Two servos face each other across the shoulder of a robot arm, and one of these parts on each side links a servo to the arm and carries the arm in a bearing. Measure outward from the arm's mid-plane. The arm's frame is 16 mm thick, so its face is at 8 mm; it has a split 14 mm clamping bore and a 4 mm dowel, 11 mm off the axis, that stands 4 mm out of each face. The bearing, 30 × 37 × 4 mm, lies from 11 to 15 mm in a fixed pedestal that spans 9 to 15 mm. Pedestal and servo case are screwed down through clearance holes, so both can be lined up before they are tightened. The servo's output face is at 14 mm. It is 26 mm across, with eight M2.5 threads on a 22 mm circle, and the servo case begins at 16.5 mm. Each servo stalls at 10.6 N m. A stalled neighbouring axis can load the bearing with about 410 N. The joint swings 120°. Ten are needed a year.

Three fits have to share one axis: the frame's bore, the bearing and the servo's output. Turning makes them concentric, and 6061 is strong enough.

A 13.96 mm spigot goes into the clamping bore and stops 0.3 mm short of the mid-plane, so the opposite part can't touch it. The 30.01 mm journal runs from the frame's face to the bearing's outer side, where a 32 mm flange, 1.2 mm thick, holds the inner ring. The bearing therefore carries the arm. The servo's output is bolted rigidly to the hub, though, so its own bearing is spared side load only as far as the two line up. Tighten pedestal and servo case last, with the bearing pushed against the flange; what misalignment and bearing play remain still load the servo a little.

The output sits in a 26.04 mm recess, 2.2 mm deep, which centres it by its rim. The part ends 0.3 mm from the servo case. Four M2.5 screws come from the frame side, countersunk so that the hub lies flat on the frame.

The dowel fixes the angle. If the clamp slipped, it would carry 10.6 / 0.011 = 964 N, about 60 MPa over its 4 mm of engagement. A 9 mm bore lightens the spigot.

The model, in build123d:

```python
"""Shoulder hub."""

import math
from typing import NamedTuple
from build123d import *

X, Y, Z = Vector(1, 0, 0), Vector(0, 1, 0), Vector(0, 0, 1)
LEAD_IN = 0.3
SLIDE_FIT = 0.04  # taken off a spigot, added to the recess round the servo's output
RUNNING_FIT = 0.03  # a reamer's oversize round a bought pin
BEARING_FIT = 0.01  # a k5 seat under an inner ring, a K7 bore round an outer one
PITCH = {2: 0.4, 2.5: 0.45, 3: 0.5, 4: 0.7, 5: 0.8, 6: 1, 10: 1, 12: 1, 25: 1.5}  # M10 to M25: connector threads
CLEARANCE = {2: 2.4, 2.5: 2.9, 3: 3.4, 4: 4.5, 5: 5.5, 6: 6.6, 8: 9}
HEADS = {  # diameter, height, key
    "ISO4762": {2: (3.8, 2, 1.5), 2.5: (4.5, 2.5, 2), 3: (5.5, 3, 2.5), 4: (7, 4, 3)},
    "ISO7380": {2.5: (4.7, 1.4, 1.5), 3: (5.7, 1.65, 2)},
    "ISO7045": {2: (4, 1.6, 2), 6: (12, 4.6, 6.8)},
    "TAPPING": {2: (3.8, 1.66, 2)},
    "ISO10642": {2.5: (5.6, 1.55, 1.5), 3: (6.72, 1.86, 2), 4: (8.96, 2.48, 2.5), 5: (11.2, 3.1, 3)},
}
BEARINGS = {"6708": (40, 50, 6), "6706": (30, 37, 4), "686": (6, 13, 5), "CRB3005": (30, 41, 5)}  # bore, outside, width


def at(point, out=Z, across=None):
    """A place whose z points out of a face."""
    return Location(Plane(point, z_dir=out) if across is None else Plane(point, x_dir=across, z_dir=out))


def ring(place, d, count, start=0):
    return [place * Rot(0, 0, start + 360 * k / count) * Pos(d / 2, 0, 0) for k in range(count)]


class Bore(NamedTuple):
    """A hole that runs from its mouth toward the place's -z."""
    place: Location
    d: float
    depth: float
    kind: str = "drill"  # drill, flat (flat-bottomed), ream or tap
    through: bool = True
    sink: float = 0  # diameter of a 90 degree countersink

    @property
    def core(self):
        return self.d - PITCH[self.d] if self.kind == "tap" else self.d

    @property
    def drilled(self):
        """Depth of the full diameter: a blind tap or reamer needs room under its tip."""
        return self.depth + (0 if self.through else {"tap": 3 * PITCH.get(self.d, 0), "ream": 1}.get(self.kind, 0))


def clear(places, m, depth, sunk=False):
    return [Bore(p, CLEARANCE[m], depth, sink=HEADS["ISO10642"][m][0] if sunk else 0) for p in places]


def tapped(places, m, depth, through=False):
    return [Bore(p, m, depth, "tap", through) for p in places]


def reamed(places, d, depth, through=True, lead_in=False):
    return [Bore(p, d, depth, "ream", through, (d + 2 * LEAD_IN) * lead_in) for p in places]


def recess(places, d, depth):
    return [Bore(p, d, depth, "flat", False) for p in places]


class Servo(NamedTuple):
    """Output axis z, front face at z = 0, tail toward +x."""
    width: float
    nose: float
    tail: float
    depth: float
    horn_d: float
    horn: float  # horn face above the case
    horn_circle: float
    horn_holes: int
    horn_m: float
    case_m: float  # none in a plastic case, whose corner holes take tapping screws
    corners: tuple  # holes in the front and back faces: x at the nose, x at the tail, y
    sides: tuple = ()  # holes in both long sides: (x, depth below the front)

    def face_holes(self, back=False):
        return [at((x, s * self.corners[2], -self.depth * back), -Z if back else Z) for x in self.corners[:2] for s in (1, -1)]

    def side_holes(self, side):
        return [at((x, side * self.width / 2, -deep), side * Y) for x, deep in self.sides]

    def horn_ring(self, count=None, start=0):
        return ring(Pos(0, 0, self.horn), self.horn_circle, count or self.horn_holes, start)

    def socket(self, end):
        """Four ways (RS-485) in each end of a metal case, three (TTL) in each side of a plastic one."""
        if self.case_m:
            return at((self.tail if end > 0 else -self.nose, 0, -self.depth / 2), end * X, Z)
        return at((self.tail / 2, end * self.width / 2, 3.5 - self.depth), end * Y, X)

    @property
    def idler(self):
        return at((0, 0, -self.depth), -Z)

    @property
    def case_holes(self):
        corners = self.face_holes() + self.face_holes(True)
        if self.case_m:
            return tapped(corners + self.side_holes(1) + self.side_holes(-1), self.case_m, SERVO_THREAD) + tapped([self.idler], 3, SERVO_THREAD + 1)
        return recess(corners, TAPPING_PILOT, SERVO_THREAD + 1.5) + recess([self.idler], STUB_D + 2 * RUNNING_FIT, STUB + 0.2)


SERVO_THREAD = 5.5
TAPPING_PILOT = 1.6
STUB_D, STUB = 8, 2  # stub of the idler disc that turns in the back of a plastic servo case; not used for this part
LARGE = Servo(33.5, 13.75, 44.75, 44, 26, 2.5, 22, 8, 2.5, 2.5, (-10.5, 41.5, 13.5), ((6, 12), (6, 32), (38, 12), (38, 32)))
DOWEL_D = 4
FRAME_T = 16
PIVOT_D, PIVOT_SEAT_D, PIVOT_BEARING_W = BEARINGS["6706"]
PEDESTAL_Y = (9, 15)
PIVOT_LAND, PIVOT_FLANGE, PIVOT_SPIGOT, PIVOT_BORE, PIVOT_GAP, SHOULDER_HORN_Y = 32, 1.2, 14, 9, 0.3, 14
PIVOT_SCREWS = ring(at((0, 0, FRAME_T / 2), -Z, X), LARGE.horn_circle, 4, 45)
PIVOT_HOLES = (clear(PIVOT_SCREWS, 2.5, SHOULDER_HORN_Y - FRAME_T / 2, True)
               + reamed([at((LARGE.horn_circle / 2, 0, FRAME_T / 2), -Z)], DOWEL_D + RUNNING_FIT, SHOULDER_HORN_Y - FRAME_T / 2, lead_in=True))


def outline(corners):
    """A face through corners (u, v) or (u, v, radius)."""
    points, runs = [Vector(*c[:2]) for c in corners], []
    for k, corner in enumerate(corners):
        here, r = points[k], corner[2] if len(corner) > 2 else 0
        back, ahead = (points[k - 1] - here).normalized(), (points[(k + 1) % len(points)] - here).normalized()
        half = math.radians(back.get_angle(ahead)) / 2
        runs.append((here + back * (r / math.tan(half)), here + (back + ahead).normalized() * (r / math.sin(half) - r), here + ahead * (r / math.tan(half))))
    edges = []
    for run, after in zip(runs, runs[1:] + runs[:1]):
        if (run[0] - run[2]).length > 1e-6:
            edges.append(Edge.make_three_point_arc(*run))
        if (run[2] - after[0]).length > 1e-6:
            edges.append(Edge.make_line(run[2], after[0]))
    return Face(Wire(edges))


def turned(profile, places=(Location(),), mode=Mode.ADD):
    """Revolves (radius, z) corners about the z of each place."""
    solid = Solid.revolve(Plane.XZ * outline(profile), 360, Axis.Z)
    return add([p * solid for p in places], mode=mode)


def drill(holes):
    tools = []
    for h in holes:
        r, core = h.d / 2, h.core / 2
        mouth = [(0, 0), (h.sink / 2, 0), (r, r - h.sink / 2)] if h.sink else [(0, 0), (r, 0)]
        if h.through or h.kind == "flat":
            end = [(r, -h.depth), (0, -h.depth)]
        else:
            end = [(r, -h.depth), (core, -h.depth)] * (core < r) + [(core, -h.drilled), (0, -h.drilled - core * math.tan(math.radians(31)))]
        tools.append(h.place * Solid.revolve(Plane.XZ * outline(mouth + end), 360, Axis.Z))
    for kind in dict.fromkeys(h.kind for h in holes):
        add([t for t, h in zip(tools, holes) if h.kind == kind], mode=Mode.SUBTRACT)


def spigot(d, z0, z1):
    """Profile of a pilot from its shoulder at z0 to its chamfered end at z1."""
    r, edge = (d - SLIDE_FIT) / 2, math.copysign(LEAD_IN, z1 - z0)
    return [(r, z0), (r, z1 - edge), (r - LEAD_IN, z1), (0, z1)]


PIVOT_R, PIVOT_TOP, HORN_SEAT_R = (PIVOT_D + BEARING_FIT) / 2, PEDESTAL_Y[1] + PIVOT_FLANGE, (LARGE.horn_d + SLIDE_FIT) / 2
PIVOT_PROFILE = [(PIVOT_LAND / 2, PIVOT_TOP), (PIVOT_LAND / 2, PEDESTAL_Y[1]), (PIVOT_R, PEDESTAL_Y[1]), (PIVOT_R, FRAME_T / 2 + LEAD_IN), (PIVOT_R - LEAD_IN, FRAME_T / 2),
                 *spigot(PIVOT_SPIGOT, FRAME_T / 2, PIVOT_GAP)[:-1]]
PIVOT_HOLLOW = [(HORN_SEAT_R + LEAD_IN, PIVOT_TOP), (HORN_SEAT_R, PIVOT_TOP - LEAD_IN), (HORN_SEAT_R, SHOULDER_HORN_Y), (PIVOT_BORE / 2, SHOULDER_HORN_Y), (PIVOT_BORE / 2, PIVOT_GAP)]

with BuildPart() as p:
    turned(PIVOT_HOLLOW[::-1] + PIVOT_PROFILE)
    drill(PIVOT_HOLES)

result = p.part
```
